This part joins a small screw-driven slide to its stepper motor and to the flat face below; take that face as datum, midway between two M6 screws at x = ±12.5 mm, with 3 mm dowels at ±21.5 and x toward the motor. The slide's base, 66.6 x 47 mm, stands 10 mm up, its table sweeps out to x = 63.3 with its underside 11.8 up, and the screw's axis lies 21.5 up; the motor's damper bolts to a face at x = 104, at the upper -y and the lower +y corner of a 31 mm square round that axis, and a 19 mm coupling on that axis ends at x = 101. A 1.8 mm sensor lead drops from the base at x = -25.5, y = 10.5 and must leave sideways without pulling on its plug; the motor unit weighs 0.4 kg, centred 30 mm beyond the face, and twists with 0.14 N m, and we need nine a year in a lab wiped with ethanol.

The slide takes its own thrust, so this part sees little beyond weight and the motor's twist. Printed PETG does that in one piece, and nine a year justify no tool. It prints on its floor.

The floor is 11 mm thick, with a 1 mm recess for the slide's base. PETG would creep under the M6 screws, so the holes are 9.9 mm and take 10 mm steel sleeves that carry the clamping force.

The motor wall is 4.5 mm thick, with a 23 mm hole round the coupling. Side walls 4 mm thick and 15 high brace it; they start at x = 65, 1.7 mm past the table's reach.

The lower motor screw lies only 6 mm above the datum, within the floor's thickness. A groove 12 wide and 9 deep gives access to it, and a driver enters through a 4.5 mm hole at the far end. The same groove takes the sensor lead, which weaves round three 3 mm pegs before the side outlet.

CAD program (CadQuery, mm):

```python
"""Motor tray. z = 0 is the floor's upper face, 11 mm above the datum."""

import cadquery as cq

CLEAR = {2: 2.4, 2.5: 2.9, 3: 3.4, 4: 4.5, 5: 5.5, 6: 6.6}
PITCH = 25
TRAVEL = 25
AXIS_Z = 10.5
TABLE_L = 101.6
TABLE_W = 76.2
PLATE_T = 5
MOUNTS = [(-PITCH / 2, 0), (PITCH / 2, 0)]
GUIDE_GAP = 1
GUIDE_Y = 24
STAGE_BASE_L = TABLE_L - 2 * PLATE_T - TRAVEL
STAGE_BASE_W = 2 * GUIDE_Y - GUIDE_GAP
BASE_SINK = 1
DOWEL_AT = 21.5
DOWELS = [(-DOWEL_AT, 0), (DOWEL_AT, 0)]
TRAY_T, TRAY_X, BAY_X, WALL_T, WALL_H, MOUNT_T, MOUNT_TOP, MOUNT_R = 11, (-36, 104), 65, 4, 15, 4.5, 31.5, 5
NOTCH_L, NOTCH_Z, PILOT_HOLE, SLIP = 3, (5, 11), 23, 0.2
GROOVE_X, GROOVE_Y, GROOVE_DEPTH, OUTLET_X, OUTLET_Z = -32, (7.5, 19.5), 9, (76, 86), (-7.5, -2)  # way for the home lead and for the motor screw's driver
PEG_BAY_X, PEG_XS, PEG_Y, PEG_D = 38, (47, 58, 69), 26.5, 3  # pegs that relieve the home lead
DRIVER_HOLE = 4.5  # at the groove's end
TRAY_SLEEVE_D, SLEEVE_GRIP = 10, 0.1  # steel sleeves take the stage screws' force past the plastic
MOTOR_HOLES = 31
HALF = MOTOR_HOLES / 2
MOTOR_CORNERS = [(x, y) for x in (-HALF, HALF) for y in (-HALF, HALF)]


def span(size, middle=0):
    return middle - size / 2, middle + size / 2


def pad(x, y, z):
    """A pad or pocket between the given limits."""
    return (
        cq.Workplane("XY")
        .box(x[1] - x[0], y[1] - y[0], z[1] - z[0], centered=False)
        .translate((x[0], y[0], z[0]))
    )


def rounds(plane, origin, spots, d, length):
    """Round bosses or hole tools on a plane; a negative length runs against the plane's normal."""
    return cq.Workplane(plane, origin=origin).pushPoints(spots).circle(d / 2).extrude(length)


def tray_features(start):
    """The floor under a stage, the walls of the coupling bay and the motor's mount."""
    mount = TRAY_X[1] - MOUNT_T
    axis = (mount, 0, AXIS_Z)
    body = (
        pad((mount, TRAY_X[1]), span(TABLE_W), (-TRAY_T, MOUNT_TOP))
        .edges("|X and >Z")
        .fillet(MOUNT_R)
        .cut(rounds("YZ", axis, [(0, 0)], PILOT_HOLE, MOUNT_T))
        .cut(rounds("YZ", axis, MOTOR_CORNERS, CLEAR[3], MOUNT_T))
        .union(pad((start, mount), span(TABLE_W), (-TRAY_T, 0)))
    )
    for side in (-1, 1):
        body = body.union(pad((BAY_X, mount), span(WALL_T, side * (TABLE_W - WALL_T) / 2), (0, WALL_H)))
    return (
        body
        .cut(pad((BAY_X, BAY_X + NOTCH_L), span(TABLE_W), NOTCH_Z))
        .cut(pad((start, STAGE_BASE_L / 2), span(STAGE_BASE_W + 2 * SLIP), (-BASE_SINK, 0)))
        .cut(pad((GROOVE_X, mount), GROOVE_Y, (-GROOVE_DEPTH, 0)))
        .cut(rounds("YZ", (start, 0, 0), [(HALF, AXIS_Z - HALF)], DRIVER_HOLE, GROOVE_X - start))
        .cut(pad((PEG_BAY_X, OUTLET_X[1]), (GROOVE_Y[1], 2 * PEG_Y - GROOVE_Y[1]), (-GROOVE_DEPTH, 0)))
        .union(rounds("XY", (0, 0, -GROOVE_DEPTH), [(x, PEG_Y) for x in PEG_XS], PEG_D, GROOVE_DEPTH))
        .cut(pad(OUTLET_X, (PEG_Y + PEG_D, TABLE_W / 2), OUTLET_Z))
        .cut(rounds("XY", (0, 0, 0), MOUNTS, TRAY_SLEEVE_D - SLEEVE_GRIP, -TRAY_T))
        .cut(rounds("XY", (0, 0, 0), DOWELS, CLEAR[3], -TRAY_T))
    )


result = tray_features(TRAY_X[0])
```
